Under the 3 mm plastic top of a pump's case, this part takes the pull of the carrying handle and spreads it. The datum lies on the top's underside, midway between the handle's screws.

- **Handle:** two M6 screws from above, 57.5 mm left and right. Together they pull up with 12 kg x 9.81 x 4 = 471 N.
- **Hose inlet:** an M12 shank, 52 left and 42 behind, with its nut underneath.
- **Rear panel:** bears against this part 82 behind the datum. Two M4 screws enter from the rear, 110 left and right and 20 down. The panel goes on last, when no hand reaches inside.
- **Cable mount:** 19 mm square, stuck on from below, 85 right and 10 behind.

The top's underside is flat over a width of 276 mm, starting 22 in front of the datum. It is dry in there. Yearly need: 1,500.

The plastic top must not carry 471 N at two points. A 2 mm steel plate, 270 mm wide, fills nearly the whole flat. Its flat part is 96 mm deep, so the average pressure on the plastic is 471 / (270 x 96) = 0.018 MPa.

The rear panel needs threads that face backward. I bend the rear edge down into a 30 mm flange, whose outer face lies 82 mm behind the datum. Its holes stay 13 mm clear of the bend, and the flange stiffens that edge.

All four threads are nuts pressed into the sheet: M6 in 8.7 mm holes, M4 in 5.4 mm holes. The rear panel's screws need this, because nobody can hold a loose nut once that panel is on. The inlet's shank passes through a 12.5 mm hole.

One laser-cut blank with one bend needs no die of its own, which suits 1,500 a year. Galvanised sheet is enough for a dry place.

The model, in FreeCAD:

```python
"""Backing plate."""

import math

import FreeCAD as App
import Part
from FreeCAD import Vector

HANDLE_L = 137
HANDLE_LEG = 22
HANDLE_HOLES = [(s * (HANDLE_L - HANDLE_LEG) / 2, 0) for s in (-1, 1)]
SHEET, CLINCH_HOLE = 2, {3: 4.2, 4: 5.4, 6: 8.7}
BACKER_W, BACKER_FRONT, BACKER_REAR, BACKER_LEG, BACKER_NUT_X, BACKER_NUT_DOWN = 270, -18, 82, 30, 110, 20
INLET_AT = (-52, 42)
INLET_THREAD = 12
BACKER_NUTS = [Vector(x, BACKER_REAR, -BACKER_NUT_DOWN) for x in (-BACKER_NUT_X, BACKER_NUT_X)]
BACKER_HOLES = [*[(at, CLINCH_HOLE[6]) for at in HANDLE_HOLES], (INLET_AT, INLET_THREAD + 0.5)]


def folded(front, rear, leg, width, t):
    """A strip along x, bent down at the rear, one thickness in inner radius."""
    def at(y, z):
        return Vector(-width / 2, y, z)

    inner, outer = t, 2 * t
    cy, cz = rear - outer, -outer
    k = math.sqrt(0.5)
    edges = [
        Part.LineSegment(at(front, 0), at(cy, 0)),
        Part.Arc(at(cy, 0), at(cy + outer * k, cz + outer * k), at(rear, cz)),
        Part.LineSegment(at(rear, cz), at(rear, -leg)),
        Part.LineSegment(at(rear, -leg), at(rear - t, -leg)),
        Part.LineSegment(at(rear - t, -leg), at(rear - t, cz)),
        Part.Arc(at(rear - t, cz), at(cy + inner * k, cz + inner * k), at(cy, -t)),
        Part.LineSegment(at(cy, -t), at(front, -t)),
        Part.LineSegment(at(front, -t), at(front, 0)),
    ]
    profile = Part.Face(Part.Wire([e.toShape() for e in edges]))
    return profile.extrude(Vector(width, 0, 0))


plate = folded(BACKER_FRONT, BACKER_REAR, BACKER_LEG, BACKER_W, SHEET)
for (x, y), d in BACKER_HOLES:
    plate = plate.cut(Part.makeCylinder(d / 2, SHEET, Vector(x, y, -SHEET)))
for nut in BACKER_NUTS:
    plate = plate.cut(Part.makeCylinder(CLINCH_HOLE[4] / 2, SHEET, nut, Vector(0, -1, 0)))

result = plate
Part.show(result)
```
